This plate closes the underside of a small robot's base and joins it to a pedestal. Positions are from the robot's vertical axis, with x toward its cable socket.

Above sits the aluminium base, 128 mm across at its foot and open inside to 86 mm. It has six M6 threads, 11 mm deep, on a 106 mm circle, the first at 30°. Below is a pedestal head, 160 mm square, with M10 threads at x, y = ±65 mm. Two 6 mm dowels stand 10 mm out of it at y = ±71 mm; one is relieved.

Inside the base, the plate carries a circuit board on two M3 posts at y = ±24 mm, and an M4 earth screw at x = 29, y = -12 mm. The worst load comes when the arm runs into its end stop: a twist of 2 kN m, with some tilt that is still to be measured. Twenty a year, indoors.

The twist decides this plate. It is 12 mm S235, laser-cut, then drilled, tapped and reamed, tumbled and powder coated. The underside, the 128 mm circle under the base, the seats of the M10 heads, the holes and the threads are masked, and the pedestal's top must be bare too: a coat of some 0.08 mm would close the dowel holes, weaken the clamping and cut off the earth screw from the base.

It matches the pedestal's 160 mm square, which leaves 15 mm from the middle of each M10 hole to the edge. To hold the twist alone, each M10 screw would need 2,000 / (4 × 0.092) = 5.4 kN of friction, as its hole has 1 mm of play. An 8.8 screw that clamps with 26 kN gives 0.15 × 26 = 3.9 kN on bare steel. The dowels fit closely and get the rest: 4 × 1.5 × 0.092 / (2 × 0.071) = 3.9 kN each, or about 140 MPa in shear and 160 MPa in the relieved one, whose flats leave 24 mm², so they are checked after such a blow. The six M6 screws have less leverage: 2,000 / (6 × 0.053) = 6.3 kN each, or about 310 MPa in shear if friction does nothing. That is close to the shear yield of an 8.8 screw, so they are changed after such a blow, and the tilt on top is to be tested.

The M6 holes are countersunk from below, so that the plate lies flat on the pedestal. The dowel holes are reamed to 6.03 mm, which lets the robot lift off and return to its place. At 12 mm, the plate is also thick enough to hold the M3 and M4 threads itself.

CAD program (CadQuery, mm):

```python
"""Base plate."""

import cadquery as cq

CLEAR = {3: 3.4, 4: 4.5, 5: 5.5, 6: 6.6, 8: 9.0, 10: 11.0}  # ISO 273 medium
SUNK_HEAD = 2.24  # ISO 10642, times the diameter
PLATE = 12.0
FOOT_PLATE, FOOT_BOLTS, DOWEL, DOWEL_Y = 160.0, 130.0, 6.0, 71.0
DOWEL_PLAY = 0.03
BASE_CIRCLE = 106.0
BASE_EARTH = (29.0, -12.0)
BOARD_SCREWS = 48.0

plate = (
    cq.Workplane("XY")
    .box(FOOT_PLATE, FOOT_PLATE, PLATE, centered=(True, True, False))
    .edges("|Z")
    .fillet(8)
    .faces(">Z")
    .workplane(origin=(0, 0, 0))
    .rarray(FOOT_BOLTS, FOOT_BOLTS, 2, 2)
    .hole(CLEAR[10])
    .pushPoints([(0, -DOWEL_Y), (0, DOWEL_Y)])
    .hole(DOWEL + DOWEL_PLAY)
    .faces("<Z")
    .workplane(origin=(0, 0, 0))
    .polarArray(BASE_CIRCLE / 2, 30, 360, 6)
    .cskHole(CLEAR[6], SUNK_HEAD * 6, 90)
    .faces(">Z")
    .workplane(origin=(0, 0, 0))
    .pushPoints([(0, -BOARD_SCREWS / 2), (0, BOARD_SCREWS / 2)])
    .hole(3)
    .pushPoints([BASE_EARTH])
    .hole(4)
)

result = plate
```
